In a pair of quail egg scissors, this half seats an egg 24 to 27 mm across, pushed in from the outer side with about 8 N, while a pointed blade slides over its inner face and cuts an opening at least 18 mm wide. From the pivot, with y towards the egg and x towards this half's own handle, the other blade's point swings in from +x at 37 mm radius and stops at (-14.5, 34); its sharp edges slope back at 42.5 degrees to x, reach y = 22 and 47, and must then be shielded. The pivot pin has a 2.6 mm stem and a 3.6 mm shoulder, the plastic handle's neck spans x = 1 to 10 at y = -18 and 1 to 20 at y = -41, and 200,000 a year must stand washing and a jammed 50 N squeeze 68 mm from the pivot.

The smallest egg is 24 mm, so a 22 mm hole stops it and still leaves a wide opening. I centre it at (2.5, 34), 17 mm from the closed point; the other blade's edges then pass 17 x sin 42.5° = 11.5 mm from the centre, just beyond the rim. A 38 x 27 mm oval covers those edges and ends 2 mm beyond the point.

The egg enters over a 0.7 mm chamfer. The inner face stays flat with a square corner, which shears the membrane. On the +x side a ramp, 0.4 mm deep at the oval's edge, takes the point back if it has swung clear and the egg has bent the plate.

The blade is 420 stainless steel, blanked from 1.6 mm strip, hardened and ground to 1.4 mm. The hole is pierced small, coined for the seat and shaved to size. The tang flares to about 13 mm inside the neck and has two 2.5 mm holes, so the moulded plastic locks it.

CAD program (OpenSCAD, mm):

```openscad
// Ring blade.

$fn = 96;

blade_t = 1.4;  // ground on both faces from 1.6 strip
corner_r = 0.8;
heel = [-7.7, -6.2];
crotch = [2, -14.2];
shoulder = [7.3, 5.3];
spine_r = 180;
relief_r = 19;
tang = [[8.7, -26], [11, -33], [16.5, -41], [8, -42.5], [5, -47.5], [3, -47.5], [3, -21], [2.1, -18.5]];
anchors = [[6.5, -30], [8.5, -37.5]];  // holes that the handle's plastic fills
anchor_d = 2.5;
oval_w = 38;
oval_h = 27;
egg_x = 2.5;
egg_y = 34;
egg_d = 22;
seat = 0.7;  // chamfer that the egg sits in
lead_in_l = 12;  // ramp that takes the point back onto the sliding face after a wide opening
lead_in_w = 1;
lead_in_h = 0.4;
lead_in_at = -15;  // degrees round the oval, where the point comes on
neck_back = [-5.8, 22.5];
neck_front = [1.5, 22.5];
tail_hole = 2.6;
entry = [egg_x + oval_w / 2 * cos(lead_in_at), egg_y + oval_h / 2 * sin(lead_in_at), 0];
entry_way = [-oval_w * sin(lead_in_at), oval_h * cos(lead_in_at)];
eps = 0.01;

// Points of an arc from start to end (radius > 0: clockwise).
function arc(start, end, radius, steps = 32) =
    let (
        d = end - start,
        chord = norm(d),
        rise = sign(radius) * sqrt(radius * radius - chord * chord / 4),
        centre = (start + end) / 2 + rise * [d.y, -d.x] / chord,
        from = atan2(start.y - centre.y, start.x - centre.x),
        sweep = -2 * asin(chord / 2 / radius)
    )
    [for (i = [0 : steps])
        let (a = from + sweep * i / steps)
        centre + abs(radius) * [cos(a), sin(a)]];

// Relief, oval, spine, shank and tang, with rounded corners.
module blade_outline() {
    // inner corners, then outer corners
    offset(r = corner_r) offset(r = -2 * corner_r) offset(delta = corner_r) {
        translate([egg_x, egg_y])
            scale([1, oval_h / oval_w])
                circle(d = oval_w, $fn = 240);
        polygon(concat(
            tang,
            [crotch],
            arc(heel, neck_back, spine_r),
            arc(neck_front, shoulder, -relief_r)
        ));
    }
}

module plate() {
    difference() {
        blade_outline();
        circle(d = tail_hole);
        for (p = anchors)
            translate(p) circle(d = anchor_d);
    }
}

module egg_hole() {
    translate([egg_x, egg_y, 0]) {
        translate([0, 0, -eps])
            cylinder(d = egg_d, h = blade_t + 2 * eps, $fn = 192);
        translate([0, 0, blade_t - seat])
            cylinder(d1 = egg_d, d2 = egg_d + 2 * (seat + eps), h = seat + eps, $fn = 192);
    }
}

module lead_in() {
    translate(entry)
        rotate([90, 0, atan2(-entry_way.x, entry_way.y)])
            linear_extrude(height = lead_in_l, center = true)
                polygon([
                    [-lead_in_w * (1 + eps / lead_in_h), -eps],
                    [lead_in_w, -eps],
                    [lead_in_w, 2 * lead_in_h]
                ]);
}

module ring_blade() {
    difference() {
        linear_extrude(height = blade_t) plate();
        egg_hole();
        lead_in();
    }
}

ring_blade();
```
